We need 1,500 right tailplane halves a year for a survey drone whose tail comes off by hand. Taking the fuselage's joint face and the axis of the tail's carbon joiner as datums, the root matches a symmetrical section 20 mm thick, from 97 mm ahead of the joiner to 102 mm behind it, and is closed by a 2 mm nylon plate; the joiner's sleeve is 8 mm across and reaches 174 mm out, and a contact block of 13 × 4.6 mm, 12 mm deep, sits 36 mm ahead. An elevator hinged 48 mm behind the joiner spans 9 to 206 mm out, on hinges at 40 and 179 mm, and its horn at 89 mm is driven by a servo of 23 × 12 × 24 mm inside this part. The air presses down with 12 N, 134 mm out, and the tip must stay within 350 mm.

The joiner carries the 12 N, so the half can be plain bead foam, steam moulded. What matters is getting sleeve, contacts, lead and servo into a section at most 20 mm thick.

I open all of their seats through the lower skin. The sleeve drops into a round-bottomed groove with at least 4 mm of foam above it. A slot leads from the contact block to the servo's pocket, so the wiring is laid in and never threaded. The elevator's hinges are let into the same skin.

The trailing edge is straight, which keeps the hinge line straight and parallel to the joiner. All the taper is in the leading edge: the chord falls from 199 to 146 mm and the thickness from 20 to 14 mm, and the rounded tip ends 290 mm from the joint.

Behind the hinge line the foam is cut away from the root to just beyond the elevator. Outboard of that the fixed tip runs back to the trailing edge and shields the elevator's end.

The model, in build123d:

```python
"""Right tailplane. X runs outboard, Y forward and Z up; the joint face is at X = 26, and the joiner's axis at Y = -762, Z = 0."""

import functools
import math
from dataclasses import dataclass
from build123d import *

DRAFT, FOAM_DRAFT = 1, 2
PLAY = 0.2
SEAM = 0.3
EDGE_T = 3.2  # trailing edges are as thick as the foam needs to fill
END_FLOAT = 4  # room beyond the joiner's end, so that the root's nylon plate always meets the fuselage first
TAIL_Z = 87
TAILPLANE_AT = Pos(0, 0, TAIL_Z)
TAIL_JOINT_X, TAIL_PLATE = 26, 2
TAILPLANE = [(58, -665, -864, 19, 0, 0), (296, -718, -864, 13, 0, 0)]
TAILPLANE_TIP = [TAILPLANE[-1], (305, -721, -864, 12, 0, 0), (312, -731, -864, 9, 0, 0), (316, -760, -864, 4, 0, 0)]
TAIL_SPAR_Y, TAIL_SPAR_D, TAIL_SPAR_L = -762, 6, 400
TAIL_PLUG_Y = -726
CONTACT = (13, 4.6, 12)


def eased(rows, count, weight=3.0, crowd=0.1):
    """Rows at gentle steps, crowded toward the ends, on curves that pass through the given ones without overshoot."""
    steps = [math.hypot(b[0] - a[0], weight * max(abs(v - u) for u, v in zip(a[1:5], b[1:5]))) for a, b in zip(rows, rows[1:])]
    rates = [[(v - u) / h for u, v in zip(a, b)] for a, b, h in zip(rows, rows[1:], steps)]
    slopes = [rates[0], *([2 * p * q / (p + q) if p * q > 0 else 0 for p, q in zip(a, b)] for a, b in zip(rates, rates[1:])), rates[-1]]
    out = []
    for i in range(count):
        share = i / (count - 1)
        s, k = sum(steps) * (share - crowd * math.sin(2 * math.pi * share)), 0
        while k < len(steps) - 1 and s > steps[k]:
            s, k = s - steps[k], k + 1
        t, h = s / steps[k], steps[k]
        out.append([(1 + 2 * t) * (1 - t) ** 2 * a + t * (1 - t) ** 2 * h * p + t * t * (3 - 2 * t) * b + t * t * (t - 1) * h * q
                    for a, b, p, q in zip(rows[k], rows[k + 1], slopes[k], slopes[k + 1])])
    return out


def foil_z(row, y, side):
    """Height of a section's upper (1) or lower (-1) skin at y: a NACA four-digit section with a blunt trailing edge."""
    lead, trail, thick, camber, lift = row
    u = max((lead - y) / (lead - trail), 0)
    half = 5 * thick * (0.2969 * math.sqrt(u) - 0.126 * u - 0.3516 * u ** 2 + 0.2843 * u ** 3 - 0.1036 * u ** 4) + u * EDGE_T / 2
    return lift + camber * (1 - ((u - 0.4) / (0.4 if u < 0.4 else 0.6)) ** 2) + side * half


def row_at(rows, x):
    a, b = next((a, b) for a, b in zip(rows, rows[1:]) if min(a[0], b[0]) <= x <= max(a[0], b[0]))
    return [u + (v - u) * (x - a[0]) / (b[0] - a[0]) for u, v in zip(a[1:], b[1:])]


def skin_z(rows, x, y, side):
    return foil_z(row_at(rows, x), y, side)


def foil(x, *row, inset=0.0, end=None):
    """An aerofoil across X; with inset, that much inside its skin and cut off at y = end."""
    lead, end = row[0], row[1] if end is None else end
    points = []
    for k in range(-12, 13):
        y, side = lead + (end - lead) * (k / 12) ** 2, math.copysign(1, k)
        inward = Vector(0, (foil_z(row, y + 0.01, side) - foil_z(row, y - 0.01, side)) * side, -0.02 * side).normalized() if k else Vector(0, -1, 0)
        points.append(Vector(x, y + inset * inward.Y * (abs(k) < 12), foil_z(row, y, side) + inset * inward.Z))
    return Wire([Edge.make_spline(points, parameters=list(range(25))), Edge.make_line(points[-1], points[0])])


def aerofoil_body(rows, *ends):
    """A lifting surface along X, with its rounded tip or flared root."""
    with BuildPart() as surface:
        for stretch in (rows, *(eased(end, 12, 0.4, 0) for end in ends)):
            loft([Face(foil(*row)) for row in stretch])
    return surface.part


def block(x, y, z):
    """A box between two values on each axis."""
    return Solid.make_box(*(abs(b - a) for a, b in (x, y, z)), Plane((min(x), min(y), min(z))))


def rod(a, b, d, d_end=None):
    way = Vector(b) - Vector(a)
    plane = Plane(Vector(a), z_dir=way)
    return Solid.make_cone(d / 2, d_end / 2, way.length, plane) if d_end else Solid.make_cylinder(d / 2, way.length, plane)


def outline(at, size, z, r=0.0):
    with BuildSketch() as sketch:
        with Locations(at):
            RectangleRounded(*size, r) if r else Rectangle(*size)
    return sketch.face().outer_wire().moved(Pos(0, 0, z))


def drafted(at, size, z0, z1, r=0.0, draft=DRAFT):
    """A pad or pocket along Z that has its size at z0 and narrows toward z1."""
    lean = abs(z1 - z0) * math.tan(math.radians(draft))
    return Solid.make_loft([outline(at, size, z0, r), outline(at, [v - 2 * lean for v in size], z1, r and max(r - lean, 0.3))], ruled=True)


def prism(points, plane, start, end, r=0.0):
    with BuildPart() as part:
        with BuildSketch(plane.offset(start)) as sketch:
            Polygon(*points, align=None)
            if r:
                fillet(sketch.vertices(), r)
        extrude(amount=end - start, dir=plane.z_dir)
    return part.part


def place(origin, x=(1, 0, 0), z=(0, 0, 1)):
    return Plane(Vector(origin), x_dir=x, z_dir=z).location


def spanwise(x, y, z, way=1):
    """A place whose own Z runs along the span and whose own X points forward."""
    return place((x, y, z), (0, 1, 0), (way, 0, 0))


def middle(ends):
    return sum(ends) / 2


def extent(ends):
    return abs(ends[1] - ends[0])


DOWN = Rot(180, 0, 0)


@dataclass(frozen=True)
class Servo:
    """The output's axis is Z and the arm's middle plane z = 0; the case lies below, its long end toward +X."""
    length: float
    width: float
    height: float
    holes: tuple  # in the arm

    @property
    def mid(self):
        return (self.length - self.width) / 2


SERVO_12 = Servo(23, 12, 24, (13,))
EAR_Z, EAR_L = (-14, -12), 5
LINK = 74
ROD_X = 5
ROD_D = 2
HORN_Y = -16
HORN_H = 14
HORN_SCREWS = 10
HORN_T = 3
BACKING_T = 1.2
TANG = 4.5
HORN_FOOT, HORN_HEEL, BACKING, POST_D = (22, 17), -6.5, (9, 17), 5  # the long foot spreads the rod's moment on the foam
HINGE_W, LEAF_L, KNUCKLE_D, HINGE_GAP, END_GAP = 10, 13, 3, 1, 3


@dataclass(frozen=True, eq=False)
class Control:
    """A hinged surface, in the frame of its wing, tailplane or fin. Servo and horn lie on the -Z side."""
    parent: Location
    rows: list
    span: tuple
    line: tuple  # y of the hinge at both ends
    side: int  # the skin that the hinges are let into
    hinges: tuple
    horn_x: float
    throw: float
    grip: float  # foam that is left if both skins are spot-faced for the horn
    servo: Servo
    arm: float
    screwed: bool = False  # the horn has a backing plate; else its tang is glued in

    def at(self, x):
        """A frame on the hinge's axis, X along it."""
        a, b = (Vector(u, y, skin_z(self.rows, u, y, self.side) - self.side * KNUCKLE_D / 2) for u, y in zip(self.span, self.line))
        along = (b - a).normalized()
        return place(a + (b - a) * ((x - a.X) / (b.X - a.X)), along, along.cross(Vector(0, 1, 0)))

    def skin(self, x, y, side):
        """Height of a skin over the hinge's axis, y ahead of it."""
        origin = self.at(x).position
        return skin_z(self.rows, x, origin.Y + y, side) - origin.Z

    def leaf(self, x, way):
        """A hinge's leaf, forward (1) or aft (-1), lying along the skin."""
        rise = self.skin(x, way * LEAF_L, self.side) - self.side * KNUCKLE_D / 2
        return self.at(x) * place((0, 0, 0), (0, way * LEAF_L, rise), (0, -way * rise * self.side, LEAF_L * self.side))

    @functools.cached_property
    def links(self):
        """The places of the linkage's pieces."""
        seat = middle([self.skin(self.horn_x, HORN_Y, side) for side in (1, -1)]) - self.grip / 2
        axis = self.skin(self.horn_x, LINK + self.servo.mid, -1) + self.servo.width / 2 + 0.5
        eye, pin, across = Vector(0, 0, seat - HORN_H), Vector(0, LINK, axis - self.arm), Vector(1, 0, 0)
        clamp, backing = place(pin, pin - eye, across), place((0, HORN_Y, seat + self.grip), (0, 1, 0))
        places = {"horn": place((0, HORN_Y, seat), (0, 1, 0), (0, 0, -1)), "backing": backing,
                  "screw a": backing * Pos(0, HORN_SCREWS / 2, BACKING_T), "screw b": backing * Pos(0, -HORN_SCREWS / 2, BACKING_T),
                  "servo": spanwise(0, LINK, axis), "arm": place((0, LINK, axis), (0, 0, -1), across),
                  "rod": place(eye + across * ROD_X, pin - eye, across), "keeper": spanwise(-HORN_T / 2 - PLAY, 0, eye.Z, -1),
                  "clamp": clamp, "grub": clamp * Pos(0, 0, ROD_X + ROD_D / 2 + 3), "nut": clamp * Pos(0, 0, -1.2) * DOWN, "hinge": spanwise(0, 0, 0)}
        return {name: self.at(self.horn_x) * at for name, at in places.items()}

    def hinge_seats(self, way):
        notches = [self.at(x) * block((-HINGE_W / 2 - 0.5, HINGE_W / 2 + 0.5), (-2, 2), (-2 * self.side, 9 * self.side)) for x in self.hinges]
        return notches + [self.leaf(x, way) * block((0, LEAF_L + SEAM), (-HINGE_W / 2 - SEAM, HINGE_W / 2 + SEAM), (-0.5, 6)) for x in self.hinges]

    def cut_outs(self, inner_gap=END_GAP):
        """What the fixed surface loses: the moving surface's room, the hinges' seats, the servo's pocket and the arm's well."""
        servo, at = self.servo, self.links["servo"]
        case, deep = (-servo.width / 2 - PLAY, servo.length - servo.width / 2 + PLAY), (-40, servo.width / 2)
        return [self.at(self.span[0]) * block((-inner_gap, extent(self.span) + END_GAP), (-150, HINGE_GAP / 2), (-60, 60)), *self.hinge_seats(1),
                at * block(case, deep, (-servo.height - 4 - PLAY, -4)),
                at * block((case[0] - EAR_L, case[1] + EAR_L), deep, (EAR_Z[0] - 0.5, EAR_Z[1] + 0.5)),
                at * block((-14, 14), deep, (-4.5, 9))]

    def surface(self, body):
        """The moving surface, bevelled for its throw."""
        bevel = 30 * math.tan(math.radians(self.throw + 3))
        section = [(-HINGE_GAP / 2, 30 * self.side), (-HINGE_GAP / 2, 0), (-HINGE_GAP / 2 - bevel, -30 * self.side), (-150, -30 * self.side), (-150, 30 * self.side)]
        with BuildPart() as part:
            add(body)
            add(self.at(self.span[0]) * prism(section, Plane.YZ, 0, extent(self.span)), mode=Mode.INTERSECT)
            add(self.hinge_seats(-1), mode=Mode.SUBTRACT)
            seat, spot = (drafted((x, 0), [v + 2 * SEAM for v in size], 0, 8, 3 * self.screwed, -FOAM_DRAFT) for x, size in ((HORN_HEEL * self.screwed, HORN_FOOT), (0, BACKING)))
            add(self.links["horn"] * seat, mode=Mode.SUBTRACT)
            add(self.links["horn"] * block((0, 12), (-HORN_T / 2 - 0.1, HORN_T / 2 + 0.1), (0.5, 8)), mode=Mode.SUBTRACT)
            if self.screwed:
                add([self.links["backing"] * spot, *[self.links[name] * rod((0, 0, 0), (0, 0, -20), POST_D + 0.1) for name in ("screw a", "screw b")]], mode=Mode.SUBTRACT)
            else:
                add(self.links["horn"] * block((-4.6, 4.6), (-HORN_T / 2 - 0.05, HORN_T / 2 + 0.05), (-TANG, 1)), mode=Mode.SUBTRACT)
        return part.part


ELEVATOR = Control(TAILPLANE_AT, [(0, *TAILPLANE[0][1:]), *TAILPLANE], (35, 232), (-810, -810), -1, (66, 205), 115, 20, 7, SERVO_12, 13)
CONTACT_SEAT = CONTACT[0] / 2 + 0.1


def tail_root(x0, x1, inset=0.0):
    return Solid.make_loft([foil(x, *TAILPLANE[0][1:], inset=inset) for x in (x0, x1)], ruled=True)


@functools.cache
def tailplane():
    return aerofoil_body(TAILPLANE, TAILPLANE_TIP) + tail_root(TAIL_JOINT_X + TAIL_PLATE, TAILPLANE[0][0])


def groove(x, y, d):
    """A round-bottomed groove along X that opens toward -Z."""
    return rod((x[0], y, 0), (x[1], y, 0), d) + block(x, (y - d / 2, y + d / 2), (-60, 0))


@functools.cache
def make_right_tailplane():
    with BuildPart() as half:
        add(tailplane())
        add(ELEVATOR.cut_outs(inner_gap=30), mode=Mode.SUBTRACT)
        add(groove((0, TAIL_SPAR_L / 2 + END_FLOAT), TAIL_SPAR_Y, TAIL_SPAR_D + 2.1), mode=Mode.SUBTRACT)
        add(block((0, TAIL_JOINT_X + 18), (TAIL_PLUG_Y - CONTACT_SEAT, TAIL_PLUG_Y + CONTACT_SEAT), (-20, CONTACT[1] / 2)), mode=Mode.SUBTRACT)
        add(block((TAIL_JOINT_X + 17, ELEVATOR.horn_x - 20), (TAIL_PLUG_Y - 2, TAIL_PLUG_Y + 2), (-20, CONTACT[1] / 2)), mode=Mode.SUBTRACT)
    return half.part


UP = (Align.CENTER, Align.CENTER, Align.MIN)


def case(size, r, lens=None, sockets=()):
    """A unit standing on z = 0, with the mouths of its sockets on top; lens: its two ends and diameter."""
    with BuildPart() as unit:
        Box(*size, align=UP)
        fillet(unit.edges().filter_by(Axis.Z), r)
        for x, y, wide, long in sockets:
            with Locations((x, y, size[2])):
                Box(wide, long, 2, mode=Mode.SUBTRACT)
        if lens:
            add(rod(*lens))
    return unit.part


result = make_right_tailplane()
```
